Both sides of a robot stand's head need a flat plate that can take an arm's foot, 2,000 a year. With the foot's centre as datum and angles measured from straight ahead towards the top, the foot brings four M8 screws on a 184 mm circle at 23, 113, 203 and 293 degrees, which reach 11 mm past its face, and locates on two 6 mm pins, pressed into the plate on the same circle at 158 and 338 degrees; it pulls with 224 N m. The plate fits inside a bent rim whose inner face has a radius of 109 mm about the datum, runs tangent into a 37 mm bend centred 130 mm behind and 110 mm below and into a reversed 33 mm bend centred 10 mm ahead and 158 mm below, and drops from these to a column top 170 mm below the datum, between 23 and 167 mm behind it.

The worst screw sees about 2 x 224 / (4 x 0.092) = 1.2 kN, so strength is easy and thread length sets the thickness. A 10 mm plate gives an M8 screw 1.25 diameters of thread. The screws reach 11 mm, so they fill the thread and come out 1 mm behind, where the head is hollow.

I cut the plate by laser from stainless steel 304, the outline and the starting holes in one go, then tap the M8 holes and ream the pin holes. The outline follows the rim with 0.1 mm of clearance and ends on the column's top. A bent rim doesn't hold 0.1 mm, so the plate may not drop in by itself. But the rim is an open strip and gives: it is clamped round the plate and tacked before its ends are welded to the column, and the gap is then small enough to weld.

All six holes go right through. The pattern reads the same from either face, so one plate serves both sides of the head without a left and a right version.

CAD program (FreeCAD, mm):

```python
"""Head cheek. Each cheek takes the foot of an arm. The origin is the foot's centre; x points straight ahead, y to the top."""

import math
import FreeCAD as App
import Part
from FreeCAD import Vector

BASE_TURN = 22  # the foot's hole pattern leans so far ahead of upright
FOOT_SCREWS = (4, 92, 45)
FOOT_PINS = (2, 92, 90)
COLUMN_FRONT = -20
COLUMN_BACK = -170
HEAD_R, HEAD_DROP, BAND, CHEEK = 112, 170, 3, 10
HEAD_TURNS = ((COLUMN_BACK + 40, -110, 40), (0, 0, HEAD_R), (COLUMN_FRONT + 30, -158, -30))  # way ahead and height of the centres of the rim's three bends, and the radius of its outer face there; the last is reversed


def circle(pattern, z, turn=0):
    """The places of a bolt circle at height z."""
    count, radius, first = pattern
    angles = [math.radians(turn + first + 360 * k / count) for k in range(count)]
    return [Vector(radius * math.cos(a), radius * math.sin(a), z) for a in angles]


def drill(shape, places, d, depth):
    return shape.cut([Part.makeCylinder(d / 2, depth, place, Vector(0, 0, -1)) for place in places])


def head_path(inset=0):
    """The head's outline from the back of the column over the top to its front: the start, middle and end of each bend."""
    normals = [math.pi]
    for (y0, z0, r0), (y1, z1, r1) in zip(HEAD_TURNS, HEAD_TURNS[1:]):
        normals.append(math.atan2(z1 - z0, y1 - y0) + math.acos((r0 - r1) / math.hypot(y1 - y0, z1 - z0)))
    return [[Vector(y + (r - inset) * math.cos(a), z + (r - inset) * math.sin(a), 0) for a in (first, (first + last) / 2, last)]
            for (y, z, r), first, last in zip(HEAD_TURNS, normals, normals[1:] + [0])]


def head_outline(inset=0):
    bends = head_path(inset)
    edges = [Part.Arc(*bends[0]).toShape()]
    for before, after in zip(bends, bends[1:]):
        edges.append(Part.LineSegment(before[2], after[0]).toShape())
        edges.append(Part.Arc(*after).toShape())
    edges += Part.makePolygon([
        bends[-1][2],
        Vector(COLUMN_FRONT - inset, -HEAD_DROP, 0),
        Vector(COLUMN_BACK + inset, -HEAD_DROP, 0),
        bends[0][0],
    ]).Edges
    return Part.Face(Part.Wire(edges))


outline, turned = head_outline(BAND + 0.1), 90 - BASE_TURN
part = outline.extrude(Vector(0, 0, CHEEK))
part = drill(part, circle(FOOT_SCREWS, CHEEK, turned), 8, CHEEK)
part = drill(part, circle(FOOT_PINS, CHEEK, turned), 6, CHEEK)

result = part
Part.show(result)
```
